For 500 robot arms a year: the fixed foot, which holds the first joint and takes in the supply cable.

- Datum: centre of the underside, z up, x forward.
- Below: a flat plate with four M8 threads on a 164 mm circle, every 90° from 45°, for M8 x 20, and two 5 mm pins standing 5 mm up on that circle at 90° and 270°.
- Above: a steel sensor rim, 111 mm across, whose end face lies at z = 33. It has twelve M4 threads, 9 deep, every 30° from x on a 101 mm circle, and a 3 mm pin at 127.5° standing out 2.5 mm.
- Round the rim, a housing 138 mm across turns from z = 45 up.
- Cable plug: on a face at x = -95, centre z = 16; flange 40 wide and 28 high, M3 screws at y = ±15, body 20 mm across and 12 deep.
- An M4 earth screw inside.
- Loads: 210 N m of tilt and 210 N m of torque.

A hollow foot with a flat pad on one side suits sand casting. At 500 a year a pattern and one core cost little, and A356 machines well where the seats need it.

The foot spreads to 188 mm to put metal round the M8 screws, then draws in to 135 mm at the top. That top ends at z = 44.5, half a millimetre under the turning housing. The sensor's rim drops into a 111 mm bore and lands on a web 8 mm thick. M4 x 16 screws from below leave 8 mm in its threads. At about 3.9 kN each and a friction of 0.15, twelve of them hold 12 × 3.9 × 0.15 × 50.5 = 354 N m, above the 210 asked.

An 84 mm opening in the web lets the wires up. One pin hole in the underside is round and the other a slot, so the second pin only sets the angle. The plug's pad is 44 wide at its foot and 31 high, just larger than its flange. The earth thread goes into the web.

The model, in CadQuery:

```python
"""Base."""

import math
import cadquery as cq

SHOULDER = 135
GAP = 0.5  # between two links at a joint
PITCH = {2.5: 0.45, 3: 0.5, 4: 0.7, 5: 0.8, 6: 1, 8: 1.25}
CLEAR = {2.5: 2.9, 3: 3.4, 4: 4.5, 5: 5.5, 6: 6.6, 8: 9}
LEAD_IN = 0.5
PIN_HOLE = (3.05, 3.5)
SENSOR_END = -12
SOCKET_DEPTH = -SENSOR_END - GAP
RIM_SCREWS = 12
RIM_PIN = 37.5
FLANGE_D = 115
SENSOR_D = FLANGE_D - 4
RIM_CIRCLE = 101
NECK = 90
FOOT = ((94, 0), (93.5, 8), (78, 15), (70, 22), (68, 29), (67.5, SHOULDER - NECK - GAP))
FOOT_CIRCLE, FOOT_SEAT, FOOT_WELL, FOOT_PIN, FOOT_PIN_DEPTH, FOOT_SLOT = 164, 9, 17, 5, 6, 2
BASE_ROOM = 61
BASE_OPENING = 42
BASE_WEB = 8
BASE_FLOOR = FOOT[-1][1] - SOCKET_DEPTH
PAD_X, PAD_W, PAD_H = -95, 44, 31
INLET_Z = 16
INLET_HOLE = 21
INLET_SCREWS = 30


def polar(r, angle):
    return (r * math.cos(math.radians(angle)), r * math.sin(math.radians(angle)))


BASE_PIN = polar(RIM_CIRCLE / 2, 90 + RIM_PIN)
EARTH = polar(RIM_CIRCLE / 2, 105)
INLET_HOLES = [(-INLET_SCREWS / 2, 0), (INLET_SCREWS / 2, 0)]


def base_blank():
    foot = (
        cq.Workplane("XZ")
        .moveTo(*FOOT[1])
        .spline(FOOT[2:5], includeCurrent=True)
        .lineTo(*FOOT[5])
        .lineTo(0, FOOT[-1][1])
        .lineTo(0, 0)
        .lineTo(*FOOT[0])
        .close()
        .revolve(360, (0, 0, 0), (0, 1, 0))
    )
    # the pad for the cable inlet
    outline = cq.Sketch().rect(45, PAD_W).vertices().fillet(2)
    pad = (
        cq.Workplane("XY", origin=(PAD_X - 2 + 45 / 2, 0, 0))
        .placeSketch(outline)
        .extrude(PAD_H, taper=1.5)
    )
    return foot.union(pad)


def make_base():
    top, bore, web = FOOT[-1][1], SENSOR_D / 2, BASE_FLOOR - BASE_WEB
    room = (
        cq.Workplane("XZ")
        .polyline([
            (0, top + 1), (bore + LEAD_IN + 1, top + 1), (bore, top - LEAD_IN), (bore, BASE_FLOOR),
            (BASE_OPENING, BASE_FLOOR), (BASE_OPENING, web),
            (BASE_ROOM - 3, web), (BASE_ROOM, web - 3), (BASE_ROOM, 0), (0, 0),
        ])
        .close()
        .revolve(360, (0, 0, 0), (0, 1, 0))
    )
    base = base_blank().cut(room)

    inlet = cq.Workplane("YZ", origin=(PAD_X, 0, INLET_Z))
    base = base.cut(inlet.rect(2 * PAD_W, 4 * PAD_H).extrude(-5))

    ground = cq.Workplane("XY")
    seat = cq.Workplane("XY", origin=(0, 0, FOOT_SEAT))
    base = (
        base
        .cut(ground.polarArray(FOOT_CIRCLE / 2, 45, 360, 4).circle(CLEAR[8] / 2).extrude(FOOT_SEAT))
        .cut(seat.polarArray(FOOT_CIRCLE / 2, 45, 360, 4).circle(FOOT_WELL / 2).extrude(top))
    )
    base = base.cut(
        cq.Workplane("XY", origin=(0, FOOT_CIRCLE / 2, 0)).circle(FOOT_PIN / 2).extrude(FOOT_PIN_DEPTH)
    )
    # the second pin only clocks the foot
    base = base.cut(
        cq.Workplane("XY", origin=(0, -FOOT_CIRCLE / 2, 0))
        .slot2D(FOOT_SLOT + FOOT_PIN, FOOT_PIN, 90)
        .extrude(FOOT_PIN_DEPTH)
    )

    under_web = cq.Workplane("XY", origin=(0, 0, web))
    floor = cq.Workplane("XY", origin=(0, 0, BASE_FLOOR))
    pin_d, pin_depth = PIN_HOLE
    base = (
        base
        .cut(under_web.polarArray(RIM_CIRCLE / 2, 0, 360, RIM_SCREWS).circle(CLEAR[4] / 2).extrude(BASE_WEB))
        .cut(floor.pushPoints([BASE_PIN]).circle(pin_d / 2).extrude(-pin_depth))
        .cut(cq.Workplane("XY", origin=(0, 0, web)).pushPoints([EARTH]).circle(4 / 2).extrude(BASE_WEB))
    )

    for places, d, depth in (
        ([(0, 0)], INLET_HOLE, -PAD_X - BASE_ROOM + 4),
        (INLET_HOLES, 3, 7),
        (INLET_HOLES, 3 - PITCH[3], 7 + 2 * PITCH[3]),
    ):
        base = base.cut(
            cq.Workplane("YZ", origin=(PAD_X, 0, INLET_Z)).pushPoints(places).circle(d / 2).extrude(depth)
        )
    return base


result = make_base()
```
